- Upper half of a drone's flight controller case. Datum: centre of the circuit board's top face.
- Board: 36 x 54 mm, its parts under 5 mm high. The lower case is 40 x 58 mm with 4 mm corners, and its rim is level with the datum.
- Tapping screws, 2.2 mm, come up through the board at (±14.5, ±23.5) and reach 5.6 mm above it.
- Side-entry sockets at the board's edges, by position and width: left (x -18) at y -14, 10 mm; y 1, 15 mm; y 14.7, 7.5 mm. Right (x 18) at y 0, 7.5 mm; y 11.2, 10 mm. End (y -27) at x 0, 6.25 mm.
- Micro USB at (0, 27).
- Plug latches are pressed from above, by thumb.
- A 3 mm light pipe at (-5.5, -16).
- Dry use; 300 a year.

At 300 a year a mould is hard to justify, and this lid has bosses, bays and thin walls in one piece. Sintered PA12 makes them without supports, and is tough enough for tapping screws.

The lid is 7.6 mm high with 1.5 mm walls, which leaves 6.1 mm over the board. The upper edge has a 1.5 mm radius, so the wall stays even round the corner.

Each socket gets a bay 1.3 mm wider on both sides, cut through the wall and 3 mm in from the board's edge. The bays are open upward, so a thumb reaches the latches. Along the two long sides they run into each other, and the wall stands mainly toward the corners. The USB port has a 12 mm bay.

Four bosses, 5.2 mm across with 1.7 mm pilot holes, reach down to the board and hold it against the lower case. They are 6.1 mm deep, more than the screws' 5.6. A 3.2 mm hole takes the light pipe.

The model, in FreeCAD:

```python
"""Controller lid. Its bays are open upward, so that a thumb reaches the plugs' latches."""

import FreeCAD as App
import Part
from FreeCAD import Vector

CASE = (40, 58, 12)
CASE_R = 4
CASE_WALL = 1.5
CASE_SCREWS = [(x, y) for x in (-14.5, 14.5) for y in (-23.5, 23.5)]
CASE_BOSS = 5
CASE_PILOT = 1.7
FC_BOARD = (36, 54, 1.2)
FC_BOARD_Z = 3.2
CASE_SPLIT = FC_BOARD_Z + FC_BOARD[2]
FC_PORTS = {"hub": (180, -1, 10), "gps": (180, 14, 6), "imu": (180, -14.7, 4), "radio": (0, 0, 4), "service": (0, 11.2, 6), "receiver": (270, 0, 3)}  # facing, offset, pins
GH_PITCH = 1.25
GH_ENDS = 5
PORT_EASE = 1.3
USB_BAY, LAMP_AT, LIGHT_PIPE = 12, (-5.5, -16), (3, 5.5, 4, 1)  # micro USB; the pipe's shank and head


def port(name):
    """The middle of a socket's mouth at the controller board's edge, x pointing out."""
    facing, aside, _ = FC_PORTS[name]
    turn = App.Placement(Vector(0, 0, 0), App.Rotation(Vector(0, 0, 1), facing))
    return turn * App.Placement(Vector(FC_BOARD[facing % 180 > 0] / 2, aside, 0), App.Rotation())


def box(length, width, height):
    """A box centred on the origin in x and y, standing on z = 0."""
    return Part.makeBox(length, width, height, Vector(-length / 2, -width / 2, 0))


def rounded_box(length, width, height, radius):
    """A centred box with rounded upright edges."""
    block = box(length, width, height)
    upright = [e for e in block.Edges if abs(e.CenterOfMass.z - height / 2) < 0.01]
    return block.makeFillet(radius, upright)


height = CASE[2] - CASE_SPLIT
lid = rounded_box(CASE[0], CASE[1], height, CASE_R)
lid = lid.makeFillet(CASE_WALL, [e for e in lid.Edges if e.CenterOfMass.z > height - 0.01])
lid = lid.cut(rounded_box(CASE[0] - 2 * CASE_WALL, CASE[1] - 2 * CASE_WALL, height - CASE_WALL, CASE_R - CASE_WALL))

bosses = [Part.makeCylinder(CASE_BOSS / 2 + 0.1, height - CASE_WALL, Vector(x, y, 0)) for x, y in CASE_SCREWS]
lid = lid.multiFuse(bosses).removeSplitter()
for x, y in CASE_SCREWS:
    lid = lid.cut(Part.makeCylinder(CASE_PILOT / 2, height - CASE_WALL, Vector(x, y, 0)))

for name, (_, _, pins) in FC_PORTS.items():
    bay = box(4 * CASE_WALL, GH_PITCH * (pins - 2) + GH_ENDS + 2 * PORT_EASE, height)
    lid = lid.cut(bay.transformed(port(name).toMatrix()))
lid = lid.cut(box(USB_BAY, 3 * CASE_WALL, height).translated(Vector(0, FC_BOARD[1] / 2, 0)))
lid = lid.cut(Part.makeCylinder(LIGHT_PIPE[0] / 2 + 0.1, height, Vector(*LAMP_AT, 0)))

result = lid.removeSplitter()
Part.show(result)
```
